- Joins a robot's elbow to its forearm and encloses three wrist drives. 1,000 yearly.
- Datum: elbow axis Y; X forward, Z up.
- Elbow reducer on Y−145: spigot 186; sixteen M10 and two 10 mm pins on 204, pins at −22.5° and 45° from X toward Z.
- Elbow motor on Y−85: spigot 110, four M8 on 145, seal 52×7.
- Roll axis: parallel to X, at Z210. Roll reducer on X310: pilot 116, twelve M8 on 130, driven from inside.
- On that axis: wheels up to 134 across, X111–176; bearing 72×9 at X194.
- Beside them, the wrist motors' pinions with their screws: 58 across at Y−92, Z210, to X181; 50 across at Y42, Z142 and Z278, to X154.
- Motor plate on X108, Y−166 to 112, Z73 to 347; its screw pattern is yours.
- Stop pin on the lower arm: 54 across, Y−185 to −165, radius 146, straight down at 0°; travel −206° to 80°, forearm-down positive.
- Cable supports: 150/−6/352, 163/62/352, 250/−67/112.
- Peaks: elbow 2,950 N m, roll 800.
- Oil inside, any attitude, 0.6 bar.

The joints below carry this housing's weight, so it is aluminium: A356, sand-cast with a split core, in T6, and milled from five sides.

The gear case narrows forward from the motor plate to a 164 mm nose. A web and a gusset tie it to the elbow hub, where the two pins back up the screws. Each M10 must hold 2,950/(0.102 × 16) = 1.8 kN and has 30 mm of thread engaged, three diameters, as suits aluminium.

The wheel's bearing sits in a boss on four 12 mm spokes. The core parts at their middle, and they taper both ways from it. The roll reducer's screws stand 15° off the spokes, so a driver reaches them from behind. They clamp a bulkhead with 18 mm under their heads.

The motor's seat is centred on a throat bored together with the reducer's. A cast rib round the hub meets the stop pin at either end of travel. A faced M12 boss takes a lifting eye.

The part in FreeCAD (millimetres):

```python
"""Elbow housing."""

import math
import FreeCAD as App
import Part
from FreeCAD import Vector

WAYS = {"+X": (1, 0, 0), "-X": (-1, 0, 0), "+Y": (0, 1, 0), "-Y": (0, -1, 0), "+Z": (0, 0, 1), "-Z": (0, 0, -1)}
PITCH = {3: 0.5, 4: 0.7, 5: 0.8, 6: 1, 8: 1.25, 10: 1.5, 12: 1.75, 16: 2, 20: 2.5}
CLEARANCE = {3: 3.4, 4: 4.5, 5: 5.5, 6: 6.6, 8: 9, 10: 11, 12: 13.5, 16: 17.5, 20: 22}
COUNTERBORE = {4: 8, 5: 10, 6: 11, 8: 14, 10: 18, 12: 20, 16: 26, 20: 40}
POINT = math.tan(math.radians(20)) / 2  # length of a 140 degree drill point, in diameters
STOCK = 3  # machining stock on castings
LEAD_IN = 0.6  # chamfer at the mouth of every seat
BEARING_FIT = 0.01  # interference of a pressed bearing ring, and play of one that slides; no bearing has both rings pressed


def facing(way, x=0, y=0, z=0):
    normal = Vector(*WAYS[way])
    x_dir = Vector(0, 1, 0) if "X" in way else Vector(1, 0, 0)
    return App.Placement(Vector(x, y, z), App.Rotation(x_dir, normal.cross(x_dir), normal, "ZXY"))


def shifted(place, x, y, z):
    """The place moved along its own axes."""
    return place * App.Placement(Vector(x, y, z), App.Rotation())


def polar(radius, angle):
    return radius * math.cos(math.radians(angle)), radius * math.sin(math.radians(angle))


def ring(circle, count, start=0):
    return tuple(polar(circle / 2, start + k * 360 / count) for k in range(count))


def corners(x, y):
    return (x, y), (-x, y), (-x, -y), (x, -y)


def tapped(place, spots, size, length, grip):
    """The blind threads of a screwed joint: the place is the joint face, and the heads stand a grip above it."""
    return place, spots, size, math.ceil(length - grip + 2 * PITCH[size]), "tap"


class Seat:
    """A stepped bore: (diameter, depth) from the mouth inward, a faced ring round it, and the cored hole that goes on below."""

    def __init__(self, place, steps, faced=0, below=0):
        self.place = place
        self.steps = steps
        self.faced = faced
        self.below = below


ELBOW_RISE = 210
OVERRUN = 1.5
HEAD_D = 224
ELBOW_MOTOR_Y, ELBOW_FACE_Y, ELBOW_RIM_Y = -85, -145, -183
ELBOW_DOWEL_R, ELBOW_DOWEL_ANGLES = 102, (-22.5, 45)  # where web and gusset lead their load into the hub; diamond pins, relieved toward the spigot that centres the case
ELBOW_RANGE, ELBOW_STOP_R = (-206, 80), 146
STOP_SLEEVE_D = 54
ELBOW_CASE_AT = facing("-Y", y=ELBOW_FACE_Y)
ELBOW_MOTOR_SEAT = Seat(facing("+Y", y=ELBOW_MOTOR_Y), ((110, 8), (52, 22)), below=36)
ELBOW_SEAT = Seat(ELBOW_CASE_AT, ((186, 24),), HEAD_D + 3, 170)
ELBOW_THROAT = Seat(shifted(ELBOW_CASE_AT, 0, 0, -25), ((42, 17),))
ELBOW_CASE_BOLTS = tapped(ELBOW_CASE_AT, ring(204, 16, 11.25), 10, 55, 25)
ELBOW_DOWEL_HOLES = (ELBOW_CASE_AT, tuple(polar(ELBOW_DOWEL_R, angle) for angle in ELBOW_DOWEL_ANGLES), 10, 25, "ream")
ELBOW_MOTOR_BOLTS = tapped(ELBOW_MOTOR_SEAT.place, ring(145, 4, 45), 8, 30, 12)
ELBOW_GREASE = (facing("+Y", y=ELBOW_MOTOR_Y - 8), ((-74, 0), (0, 74)), 10, 31)
PLATE_X, PLATE_T, NOSE_X, NOSE_D, BULKHEAD_T = 88, 20, 310, 164, 18
CASE_X, CASE_R = PLATE_X + PLATE_T, 20
CASE_OUTLINE = ((112, 137), (-28, 137), (-166, 70), (-166, -70), (-70, -80), (-28, -137), (112, -137))  # y, z about the forearm's axis
CASE_FRONT = ((58, 68), (-20, 76), (-74, 38), (-74, -34), (-48, -56), (-20, -76), (58, -62))
CASE_ROOM = ((92, 117), (-22, 117), (-146, 56), (-146, -52), (-56, -56), (-14, -117), (92, -117))
WEB_ROWS = ((-92, 0, 58, -160, -112, 14), (-26, 80, 152, -162, -68, 16), (40, 102, 184, -160, -12, 16), (106, 112, 212, -146, 50, 16), (172, 112, 222, -112, 56, 22))
WEB_WINDOW = ((140, 102, 10), (190, 98, 12), (116, -36, 8))
GUSSET, GUSSET_Y = ((-12, 60), (-12, 108), (135, 130), (135, 0), (60, 0)), (-142, -102)  # ties the top of the hub to the gear case, under the motor plate
GUSSET_HEAD = ((66, 112, 190, -154, -100, 8), (156, 110, 176, -161, -100, 8))  # it spreads over the gear case's floor: z, x0, x1, y0, y1, corner
RELIEF_R, RELIEF_Y = 121, GUSSET_Y[0] - 1  # a round-bottomed groove round the reducer's face, in which the cutter runs out
CASE_AT = facing("-X", CASE_X, 0, ELBOW_RISE)
PLATE_BOLTS = tapped(CASE_AT, ((102, 0), (102, 100), (102, -100), (10, 127), (10, -127), (-85, -98), (-68, 68), (-156, 30), (-156, -30)), 8, 25, 11)
CASE_DOWELS = (CASE_AT, ((102, 24), (-112, -85)), 8, 12, "ream")
NOSE_SEAT = Seat(facing("+X", NOSE_X, 0, ELBOW_RISE), ((116, 6), (108, BULKHEAD_T + 4)), NOSE_D + 6, 102)
ROLL_BOSS_X, ROLL_BOSS_D, ROLL_BOSS_L, SPOKE_W = 198, 92, 20, 12  # the roll wheel's bearing floats in a boss on four spokes, drafted both ways from their middle
ROLL_SEAT = Seat(facing("+X", ROLL_BOSS_X + ROLL_BOSS_L / 2, 0, ELBOW_RISE), ((72 + BEARING_FIT, ROLL_BOSS_L + 0.5),), below=66)
ROLL_SEAT_MOUTH = Seat(facing("-X", ROLL_BOSS_X - ROLL_BOSS_L / 2, 0, ELBOW_RISE), ((ROLL_SEAT.steps[0][0], 5),))
EYE_AT, EYE_BOSS_D = facing("+Z", 270, 0, ELBOW_RISE + 108), 36  # a faced seat for a DIN 580 M12 eye bolt: collar 30, shank 20.5
EYE_HOLE = (EYE_AT, ((0, 0),), 12, 24, "tap")
OIL_FILLER_AT = facing("+Z", 156, -72, ELBOW_RISE + 124)
OIL_FILLER = (OIL_FILLER_AT, ((0, 0),), 10, 38)
HUB_SPARE_AT = facing("+Y", 10, -118, -120)
HUB_SPARE = tapped(HUB_SPARE_AT, ((0, 0),), 8, 10, 0)  # on the hub's zero-mark lug
ROLL_CASE_BOLTS = (facing("-X", NOSE_X - BULKHEAD_T, 0, ELBOW_RISE), ring(130, 12, 15), CLEARANCE[8], BULKHEAD_T, "drill", (COUNTERBORE[8], 4))
ELBOW_BRACKET_AT = facing("+X", 250, -55, 112) * App.Placement(Vector(), App.Rotation(Vector(0, 0, 1), 180))
ELBOW_BRACKET_BOLTS = tapped(ELBOW_BRACKET_AT, ((12, -16), (12, 16)), 6, 20, 8)
TOP_PAD_Z = ELBOW_RISE + 142
TOP_CLAMP_BOLTS = tapped(facing("+Z", 150, -6, TOP_PAD_Z), ((0, -18.5), (0, 18.5)), 5, 40, 34)
USER_BOLTS = tapped(facing("+Z", 163, 62, TOP_PAD_Z), ((0, -16), (0, 16)), 6, 16, 6)


def outline(points, place, radius=0):
    """A face through corners (x, y) or (x, y, radius)."""
    run = []
    for before, here, after in zip([points[-1], *points], points, [*points[1:], points[0]]):
        corner, r = Vector(here[0], here[1], 0), here[2] if len(here) > 2 else radius
        if not r:
            run.append([place.multVec(corner)])
            continue
        a, b = ((Vector(p[0], p[1], 0) - corner).normalize() for p in (before, after))
        half = math.acos(a.dot(b)) / 2
        middle = (a + b).normalize()
        arc = [corner + a * (r / math.tan(half)), corner + middle * (r / math.sin(half) - r), corner + b * (r / math.tan(half))]
        run.append([place.multVec(p) for p in arc])
    edges = []
    for here, after in zip(run, run[1:] + run[:1]):
        if len(here) > 1:
            edges.append(Part.Arc(*here).toShape())
        edges.append(Part.makeLine(here[-1], after[0]))
    return Part.Face(Part.Wire(edges))


def oblong(x0, x1, y0, y1):
    return (x0, y0), (x1, y0), (x1, y1), (x0, y1)


def prism(points, place, height, radius=0):
    """Extrudes an outline along the normal of its place."""
    return outline(points, place, radius).extrude(place.Rotation.multVec(Vector(0, 0, height)))


def spin(points, place):
    """Revolves (radius, z) corners about the place's normal."""
    upright = place * App.Placement(Vector(), App.Rotation(Vector(1, 0, 0), 90))
    return outline(points, upright).revolve(place.Base, place.Rotation.multVec(Vector(0, 0, 1)), 360)


def loft(faces, ruled=False):
    return Part.makeLoft([face.OuterWire for face in faces], True, ruled, False, 8)


def drill(place, spots, d, depth, kind="drill", sink=()):
    """Cutters for through holes, or for blind ones to "tap" or "ream"; sink: counterbore above the face: diameter, height."""
    r = d / 2
    line = [(0, sink[1]), (sink[0] / 2, sink[1]), (sink[0] / 2, 0), (r, 0)] if sink else [(0, 0), (r, 0)]
    line.append((r, -depth))
    if kind == "drill":
        line.append((0, -depth))
    else:
        core = d - (PITCH[d] if kind == "tap" else 0.2)
        drilled = depth + (2.5 * PITCH[d] if kind == "tap" else 0.5)  # a blind thread is drilled so many pitches deeper
        line += [(core / 2, -depth), (core / 2, -drilled), (0, -drilled - POINT * core)]
    return [spin(line, shifted(place, x, y, 0)) for x, y in spots]


def bore(seat):
    line, top = [(0, STOCK + 6), (seat.faced / 2, STOCK + 6), (seat.faced / 2, 0)] if seat.faced else [(0, 0)], 0
    for d, depth in seat.steps:
        line += [(d / 2 + LEAD_IN, -top), (d / 2, -top - LEAD_IN), (d / 2, -depth)]
        top = depth
    return spin([*line, (0, -top)], seat.place)


def cored(seat, out=STOCK + 4, on=0):
    """The sand that leaves a seat its stock; out and on: how far it runs past the mouth and the last step."""
    line, top = [(0, out)], out
    for d, depth in seat.steps:
        floor = STOCK - depth
        line += [(d / 2 - STOCK, top), (d / 2 - STOCK, floor)]
        top = floor
    if abs(seat.below / 2 - line[-1][0]) > 0.01:
        line.append((seat.below / 2, top))
    top = -seat.steps[-1][1] - on
    return spin([*line, (seat.below / 2, top), (0, top)], seat.place)


def blend(body, feature, radius):
    """Fuses a feature to the body and fillets the seam that it makes."""
    fused = body.fuse(feature).removeSplitter()
    old = Part.makeCompound(body.Edges + feature.Edges)
    seam = []
    for edge in fused.Edges:
        middle = edge.valueAt((edge.FirstParameter + edge.LastParameter) / 2)
        if Part.Vertex(middle).distToShape(old)[0] > 0.001:
            seam.append(edge)
    return fused.makeFillet(radius, seam)


def flow(rows):
    """Lofts rounded oblongs (level, x0, x1, y0, y1, corner) along z."""
    return loft([outline(oblong(*row[1:5]), facing("+Z", z=row[0]), row[5]) for row in rows])


def case_section(x, back, front, share, radius):
    return outline([(a + (c - a) * share, b + (d - b) * share) for (a, b), (c, d) in zip(back, front)], facing("+X", x, 0, ELBOW_RISE), radius)


def elbow_web():
    """The web down to the hub, with its window."""
    hub = spin(((0, ELBOW_RIM_Y), (HEAD_D / 2, ELBOW_RIM_Y), (HEAD_D / 2, ELBOW_MOTOR_Y - 22, 14), (92, ELBOW_MOTOR_Y - 8, 10), (0, ELBOW_MOTOR_Y - 8)), facing("+Y"))
    web = blend(flow(WEB_ROWS), hub, 12)
    web = web.cut(spin(((0, ELBOW_RIM_Y - 1), (RELIEF_R, ELBOW_RIM_Y - 1), (RELIEF_R, RELIEF_Y, 6), (HEAD_D / 2, RELIEF_Y, 2), (HEAD_D / 2 - 0.5, ELBOW_FACE_Y - STOCK), (0, ELBOW_FACE_Y - STOCK)),
                       facing("+Y")))  # the reducer's flange goes on from here
    gusset = prism(GUSSET, facing("-Y", y=GUSSET_Y[1]), GUSSET_Y[1] - GUSSET_Y[0])
    gusset = gusset.makeFillet(6, [e for e in gusset.Edges if e.CenterOfMass.y > GUSSET_Y[1] - 0.1])
    web = web.fuse(gusset).fuse(flow(GUSSET_HEAD))
    web = web.cut(Part.makeBox(2 * HEAD_D, 40, HEAD_D - 56, Vector(-HEAD_D, ELBOW_FACE_Y - STOCK - 40, -HEAD_D)))
    return web.cut(prism(WEB_WINDOW, facing("-Y", y=-134), -250)).removeSplitter()


def elbow_skin():
    skin = loft([case_section(x, CASE_OUTLINE, CASE_FRONT, share, radius) for x, share, radius in ((CASE_X - STOCK, 0, CASE_R), (142, 0.01, 22), (179, 0.1, 28), (216, 0.38, 36), (256, 1, 44))])
    nose = spin(((0, 190), (NOSE_D / 2 + 3, 190), (NOSE_D / 2, NOSE_X + STOCK), (0, NOSE_X + STOCK)), facing("+X", z=ELBOW_RISE))
    skin = blend(skin, nose, 20)
    skin = skin.fuse(elbow_web())
    skin = skin.fuse(prism(corners(66, 66), shifted(ELBOW_MOTOR_SEAT.place, 0, 0, STOCK), -14, 14))
    clear = OVERRUN + math.degrees(math.asin(STOP_SLEEVE_D / 2 / ELBOW_STOP_R))
    first, last = ELBOW_RANGE[1] - 90 + clear, ELBOW_RANGE[0] + 270 - clear
    middle = (first + last) / 2
    rib = prism((polar(RELIEF_R + 1, first), (*polar(166, first), 5), (*polar(178, middle), 60), (*polar(166, last), 5), polar(RELIEF_R + 1, last), (*polar(RELIEF_R + 12, middle), 60)),
                facing("-Y", y=ELBOW_RIM_Y), -44)  # the rib whose ends meet the elbow's stop pin
    skin = skin.fuse(rib).removeSplitter()
    skin = blend(skin, prism(oblong(124, 176, -38, 98), facing("+Z", z=TOP_PAD_Z), -24, 8), 3)
    draft = 56 * math.tan(math.radians(2))
    skin = skin.fuse(loft([outline(oblong(-2, 26, -27, 27), ELBOW_BRACKET_AT, 6),
                           outline(oblong(-2 - draft, 26 + draft, -27 - draft, 27 + draft), shifted(ELBOW_BRACKET_AT, 0, 0, -56), 6 + draft)], True)).removeSplitter()
    skin = blend(skin, Part.makeCylinder(EYE_BOSS_D / 2, 32 + STOCK, EYE_AT.Base - Vector(0, 0, 32)), 3)
    skin = blend(skin, Part.makeCylinder(14, 22, OIL_FILLER_AT.Base - Vector(0, 0, 22)), 3)
    skin = skin.fuse(prism(oblong(-14, 14, -18, 11), HUB_SPARE_AT, -23, 6))
    skin = skin.fuse(prism(oblong(268, 304, -10, 10), facing("+Y", 0, NOSE_D / 2 + 4, ELBOW_RISE), -10, 4))  # zero-mark pad of the roll axis
    return skin.removeSplitter()


def elbow_room():
    small = [(y * 0.7, z * 0.7) for y, z in CASE_FRONT]
    room = loft([case_section(x, CASE_ROOM, small, share, radius) for x, share, radius in ((CASE_X - 10, 0, 36), (182, 0.03, 38), (214, 0.35, 34), (244, 1, 24))], True)
    room = room.fuse(spin(((0, 150), (56, 150), (73, 190), (73, NOSE_X - BULKHEAD_T - STOCK), (0, NOSE_X - BULKHEAD_T - STOCK)), facing("+X", z=ELBOW_RISE))).removeSplitter()
    half_l = ROLL_BOSS_L / 2
    draft = half_l * math.tan(math.radians(2))
    for way in ("+X", "-X"):
        half = facing(way, ROLL_BOSS_X, 0, ELBOW_RISE)
        room = room.cut(spin(((0, 0), (ROLL_BOSS_D / 2, 0), (ROLL_BOSS_D / 2 - draft, half_l), (0, half_l)), half))
        for x, y in ((NOSE_D, SPOKE_W / 2), (SPOKE_W / 2, NOSE_D)):
            room = room.cut(loft([outline(corners(x, y), half), outline(corners(x - draft, y - draft), shifted(half, 0, 0, half_l))], True))
    for sand in (cored(ROLL_SEAT, on=4), cored(NOSE_SEAT, on=4), cored(ELBOW_SEAT, on=1), cored(ELBOW_MOTOR_SEAT, on=17)):
        room = room.fuse(sand)
    return room.removeSplitter()


housing = elbow_skin().cut(elbow_room())

# the stock comes off the pads
housing = housing.cut(prism([(y * 1.02, -z * 1.02) for y, z in CASE_OUTLINE], CASE_AT, 10))
housing = housing.cut(prism(corners(75, 75), ELBOW_MOTOR_SEAT.place, 10, 40))
housing = housing.cut(Part.makeCylinder(EYE_BOSS_D / 2 + 1, STOCK + 1, EYE_AT.Base))

for seat in (NOSE_SEAT, ROLL_SEAT, ROLL_SEAT_MOUTH, ELBOW_SEAT, ELBOW_THROAT, ELBOW_MOTOR_SEAT):
    housing = housing.cut(bore(seat))

cuts = []
for holes in (ELBOW_CASE_BOLTS, ELBOW_DOWEL_HOLES, ELBOW_MOTOR_BOLTS, ELBOW_GREASE, PLATE_BOLTS, CASE_DOWELS,
              ROLL_CASE_BOLTS, TOP_CLAMP_BOLTS, USER_BOLTS, ELBOW_BRACKET_BOLTS, EYE_HOLE, OIL_FILLER, HUB_SPARE):
    cuts += drill(*holes)
housing = housing.cut(cuts)

result = housing.removeSplitter()
Part.show(result)
```
